A thumb lever at the grip of a cutting carriage works an oxygen cock at the front. The two levers must move together.

- Each lever has a 4.25 mm hole, 22 mm from its pivot. The holes stay 175.9 mm apart and the levers stay parallel through a 60 degree swing.
- The levers are 2.66 mm plates in parallel planes. From the cock lever's outer face, the plates lie at 0 to 2.66 mm and 13.9 to 16.6 mm.
- Between the two planes, the whole run is free up to 11 mm from the cock lever's outer face. Beyond that, the carriage's body is in the way at the end of the swing.
- The handle's side is 3.1 mm behind the thumb lever's plate.
- The thumb can put up to 100 N into the link, push or pull.
- It is held in the holes by push-on clips for a 4 mm rod, on the outer sides of the two plates.
- Outdoor and workshop use; 500 a year.

One piece of bright S235 rod, 4 mm in diameter, can be link and both pivot pins at once. I crank its ends in opposite directions and zinc-plate it.

The long part runs midway between the two levers. It reaches 10.4 mm from the cock lever's outer face, so it clears the body. Each lever is then about 7 mm from the rod's axis, and the line of force crosses the rod at its middle. At each crank 100 N gives 0.7 N m, or 700 / 6.28 mm³ = 111 MPa, under half of the steel's yield. Buckling over 176 mm would need about 800 N.

The bends have a 5 mm radius on the centre line. They end 0.5 to 0.7 mm short of the plates, so only straight rod turns in the holes. The legs are 13 and 10.5 mm long, which leaves enough beyond each plate for its clip. The shorter one, at the thumb lever, ends 0.8 mm short of the handle.

CAD program (CadQuery, mm):

```python
"""Control rod. X runs along its axis, from the cock lever's hole to the thumb lever's. The cock lever's outer face is at y = -8.36."""

from math import cos, dist, radians, sin
import cadquery as cq


def polar(r, angle, x=0, y=0):
    return x + r * cos(radians(angle)), y + r * sin(radians(angle))


COCK_AT = (22, 142)
ROD_END = (201, 179)
LEVER_R = 22
LEVER_LEAN = 10
ROD_START = polar(LEVER_R, 90 - LEVER_LEAN, *COCK_AT)
ROD_D = 4
ROD_BEND = 5
ROD_LEGS = (13, 10.5)
ROD_LENGTH = dist(ROD_START, ROD_END)

path = (
    cq.Workplane("XY")
    .moveTo(0, -ROD_LEGS[0])
    .lineTo(0, -ROD_BEND)
    .tangentArcPoint((ROD_BEND, ROD_BEND))
    .lineTo(ROD_LENGTH - ROD_BEND, 0)
    .tangentArcPoint((ROD_BEND, ROD_BEND))
    .lineTo(ROD_LENGTH, ROD_LEGS[1])
)

rod = cq.Workplane("XZ", origin=(0, -ROD_LEGS[0], 0)).circle(ROD_D / 2).sweep(path)

result = rod
```
